- Closes the cable side of a robot's upper arm; painted, in full view, and knocked now and then.
- Datum, seen from outside: y along the arm from the shoulder axis, x across, height from the cover's rim.
- Rim outline: corners (67, 187) radius 52 and (−37, 187) radius 36; a hollow bend at (−38, 270), radius 400; round end of radius 56 about (0, 425); bend at (67, 290), radius 600.
- M4 threads in the arm at (18, 192.1), (−32.7, 243), (−50.7, 419.9), (−3, 475.9), (50.8, 429), (61.6, 289), 10 mm deep, under a gasket 0.8 mm thick when closed.
- Cables rise 6.2 mm above the rim. On the arm's opposite side a belt drive rises 17.2 mm, and both sides must match in shape.
- IP54, 0 to 45 °C.
- 200 a year.

Matching sides settle the height. The belt drive opposite needs 17.2 mm, so the cover is 24 mm high with a 3.5 mm wall, and 20.5 mm is free under its flat top. The cables then have room to spare.

At 200 a year a sand casting in A356 gives this rolled-over shell from a cheap pattern, stiff enough to press a gasket between six screws. The sides lean in from rim to crown, which also draws them from the sand. Along one edge the crown slopes down from a crease. The rim is faced flat after casting.

The screw heads sit in 8.5 mm wide notches, 7 mm above the rim and open to the edge, so that nothing stands out. An M4 × 16 then reaches 16 − 7 − 0.8 = 8.2 mm into the arm. Inside, a tapered boss surrounds each screw and carries its clamping force straight down to the rim.

The part in build123d (millimetres):

```python
"""Arm cover left."""

import math
from collections import namedtuple
from functools import cache
from build123d import *

ARM_LENGTH = 425
THIN_WALL = 3.5
DRAFT = math.tan(math.radians(1))  # the fillets of the castings' inside corners are left off
STOCK = 2
LEAD_IN = 0.5
Hub = namedtuple("Hub", "x y r")  # in an outline: a round end about this centre; other entries are (x, y, corner radius)
Cover = namedtuple("Cover", "rim top height screws thread seat")
ARM_COVER = Cover(
    rim=[(-67, 187, 52), (37, 187, 36), (38, 270, 400), Hub(0, ARM_LENGTH, 56), (-67, 290, 600)],
    top=[(-58, 196, 43), (28, 196, 27), (29, 270, 400), Hub(0, ARM_LENGTH, 46), (-58, 290, 600)],
    height=24, thread=4, seat=7,
    screws=[(-18, 192), (33, 243), (50, 420), (3, 476), (-51, 429), (-61, 289)])
ARM_CREASE = [(56, 455), (19, 330), (2, 180)], [(66, 455), (48, 330), (41, 180)], 11
ARM_DIMPLES = [(-14, 287)]
DIMPLE = (8, 0.8)


def polar(r, angle, about=(0, 0)):
    return about[0] + r * math.cos(math.radians(angle)), about[1] + r * math.sin(math.radians(angle))


PITCH_OF = {3: 0.5, 4: 0.7, 5: 0.8, 6: 1, 8: 1.25}
CLEAR = {3: 3.4, 4: 4.5, 5: 5.5, 6: 6.6, 8: 9, 10: 11}


def arcs_of(corners, inset=0):
    """The arcs (start, middle, end) of an anticlockwise outline, set in by so much; straight lines join them."""
    lines = []
    for a, b in zip(corners, corners[1:] + corners[:1]):
        ra, rb = (c[2] if isinstance(c, Hub) else 0 for c in (a, b))
        out = math.atan2(b[1] - a[1], b[0] - a[0]) - math.pi / 2 + math.asin((ra - rb) / math.dist(a[:2], b[:2]))
        lines.append((out, a[0] * math.cos(out) + a[1] * math.sin(out) + ra - inset))
    arcs = []
    for corner, (p, kp), (q, kq) in zip(corners, lines[-1:] + lines, lines):
        if isinstance(corner, Hub):
            turn, r, centre = (q - p) % math.tau, corner.r - inset, corner[:2]
        else:
            turn = math.remainder(q - p, math.tau)
            r = max(corner[2] - inset, 1) if turn > 0 else -max(corner[2] + inset, 1)
            centre = ((kp - r) * math.sin(q) - (kq - r) * math.sin(p)) / math.sin(turn), ((kq - r) * math.cos(p) - (kp - r) * math.cos(q)) / math.sin(turn)
        arcs.append([polar(r, math.degrees(p + turn * t), centre) for t in (0, 0.5, 1)])
    return arcs


def outline(corners, inset=0, on=Plane.XY):
    arcs = [[on.from_local_coords(p) for p in arc] for arc in arcs_of(corners, inset)]
    return Wire([edge for arc, after in zip(arcs, arcs[1:] + arcs[:1]) for edge in (Edge.make_three_point_arc(*arc), Edge.make_line(arc[2], after[0]))])


def polygon(points, on=Plane.XY):
    return Wire.make_polygon([on.from_local_coords(p) for p in points])


def upright(corners, z0, z1, inset=0):
    return Solid.extrude(Face(outline(corners, inset, Plane.XY.offset(z0))), (0, 0, z1 - z0))


def spun(profile):
    """The solid of a half section (r, z) about z."""
    return Solid.revolve(Face(polygon(profile, Plane.XZ)), 360, Axis.Z)


def rim_screws(cover):
    """Each screw's spot on the rim, its thread and 1 mm inside the edge, and the way out from there."""
    edge, line, found = outline(cover.rim), outline(cover.rim, cover.thread + 1), []
    for spot in cover.screws:
        at = line.distance_to_with_closest_points(Vector(spot))[1]
        way = (edge.distance_to_with_closest_points(at)[1] - at).normalized()
        found.append(((round(at.X, 1), round(at.Y, 1)), round(math.degrees(math.atan2(way.Y, way.X)))))
    return found


def pillow(cover, wall=0):
    """A cover's body, rolling over from its rim to its flat top; with a wall, the room inside."""
    sections, start = [], -STOCK - 0.5 * bool(wall)
    for angle in (8, 26, 44, 62, 80):
        up = (math.sin(math.radians(angle)) - math.sin(math.radians(8))) / (math.sin(math.radians(80)) - math.sin(math.radians(8)))
        inward = (math.cos(math.radians(8)) - math.cos(math.radians(angle))) / (math.cos(math.radians(8)) - math.cos(math.radians(80)))
        corners = [[a + (b - a) * inward for a, b in zip(low, high)] for low, high in zip(cover.rim, cover.top)]
        corners = [Hub(*c) if isinstance(low, Hub) else tuple(c) for c, low in zip(corners, cover.rim)]
        sections.append(outline(corners, wall * (1 - 0.7 * inward), Plane.XY.offset(up * (cover.height - wall - start) + start)))
    return Solid.make_loft(sections)


def scoop(upper, lower, low, high, toward):
    """What lies beyond and above the slope between two arcs: lower at the height low, upper at high."""
    def section(arc, z):
        a, m, b = (Vector(*p, z) for p in arc)
        far = Vector(*toward, 0)
        return Wire([Edge.make_three_point_arc(a, m, b), Edge.make_line(b, b + far), Edge.make_line(b + far, a + far), Edge.make_line(a + far, a)])
    beyond = [(u[0] + (u[0] - v[0]) / 4, u[1] + (u[1] - v[1]) / 4) for u, v in zip(upper, lower)]
    return Solid.make_loft([section(lower, low), section(beyond, high + (high - low) / 4)], ruled=True)


def rim_spots(cover):
    return [spot for spot, _ in rim_screws(cover)]


Cut = namedtuple("Cut", "kind way at spots d depth above cored island frame", defaults=[0, None])
WAYS = {"+X": (1, 0, 0), "-X": (-1, 0, 0), "+Y": (0, 1, 0), "-Y": (0, -1, 0), "+Z": (0, 0, 1), "-Z": (0, 0, -1)}
DRILL_POINT, JIG_POINT = 140, 118  # what lies aslant is drilled through a jig


def point(way, at, spot):
    """A spot on a face; its two figures are the other two of x, y and z, in that order."""
    figures = list(spot)
    figures.insert("XYZ".index(way[1]), at)
    return Vector(*figures)


def on_face(way, at, spot=(0, 0), x_way=None):
    return Plane(point(way, at, spot), x_dir=x_way or ((0, 1, 0) if way[1] == "X" else (1, 0, 0)), z_dir=WAYS[way]).location


def drilled(way, at, spots, d, depth, above=1):
    return Cut("drill", way, at, spots, d, depth, above, 0)


def milled(way, at, spots, d, depth=0, above=3, cored=0):
    return Cut("mill", way, at, spots, d, depth, above, cored)


def place_of(cut, spot):
    return (Location() if cut.frame is None else cut.frame) * on_face(cut.way, cut.at, spot)


def cutter(cut):
    r, deep = cut.d / 2, cut.depth
    tip = lambda radius: radius / math.tan(math.radians((DRILL_POINT if cut.frame is None else JIG_POINT) / 2))
    if cut.kind == "tap":
        core, full = r - PITCH_OF[cut.d] / 2, deep + 3 * PITCH_OF[cut.d]
        wall = [(r, cut.above), (r, -deep), (core, -deep), (core, -full), (0, -full - tip(core))]
    elif cut.kind == "bore":
        wall = [(r + LEAD_IN + cut.above, cut.above), (r, -LEAD_IN), (r, -deep), (0, -deep)]
    elif cut.island:
        inner = cut.island / 2
        return spun([(inner - LEAD_IN, cut.above), (r, cut.above), (r, -deep), (inner, -deep), (inner, -LEAD_IN), (inner - LEAD_IN, 0)])
    elif cut.kind == "sink":
        wall = [(r, cut.above), (r, 0), (0, -r)]
    else:
        wall = [(r, cut.above), (r, -deep), (0, -deep - (0 if cut.kind == "mill" else tip(r)))]
    return spun([(max(r, cut.island / 2), z) for r, z in [(0, cut.above), *wall]])


def machine(cuts):
    """Cuts these features into the part that is being built: seats first, then holes."""
    for kinds in (("mill",), ("bore",), ("drill", "tap", "ream"), ("sink",)):
        tools = [tool.moved(place_of(cut, spot)) for cut in cuts.values() if cut.kind in kinds for tool in [cutter(cut)] for spot in cut.spots]
        if tools:
            add(tools, mode=Mode.SUBTRACT)


def creased(cover, crease, wall):
    upper, lower, low = crease
    drop = wall * 1.15
    return pillow(cover, wall) - scoop(upper, lower, low - drop, cover.height - drop, (90, 0))


def arm_cover_body(wall=0):
    return creased(ARM_COVER, ARM_CREASE, wall)


NOTCH, NOTCH_LENGTH = {3: 6.5, 4: 8.5}, 12  # the notch that sinks a rim screw's head: its width by thread


def cover_room(cover, body):
    """The inside of a cover, between the bosses of its screws."""
    boss = NOTCH[cover.thread] / 2 + 2.8
    with BuildPart() as room:
        add(body(THIN_WALL))
        add([Solid.make_cone(boss, boss + 40 * 2 * DRAFT, 40, Plane((*spot, -STOCK - 1))) for spot in rim_spots(cover)], mode=Mode.SUBTRACT)
    return room.part


def plain_cover(cover, body, dimples=()):
    """A shell with its rim faced, and its screws sunk and drilled."""
    outside, room, width = body(), cover_room(cover, body), NOTCH[cover.thread]
    with BuildPart() as part:
        add(outside)
        add(room, mode=Mode.SUBTRACT)
        split(bisect_by=Plane.XY)
        add([upright([Hub(*spot, width / 2), Hub(*polar(NOTCH_LENGTH, way, spot), width / 2)], cover.seat, 60) for spot, way in rim_screws(cover)], mode=Mode.SUBTRACT)
        machine(cover_cuts(cover, dimples))
    return part.part


def cover_cuts(cover, dimples=()):
    cuts = {"screw holes": drilled("+Z", cover.seat, rim_spots(cover), CLEAR[cover.thread], cover.seat + 0.02)}
    return cuts | ({"dimples": milled("+Z", cover.height, dimples, *DIMPLE, above=1)} if dimples else {})


@cache
def make_arm_cover_right():
    return plain_cover(ARM_COVER, arm_cover_body, ARM_DIMPLES)


make = make_arm_cover_right

with BuildPart() as part:
    add(make())
    mirror(about=Plane.YZ, mode=Mode.REPLACE)

result = part.part
```
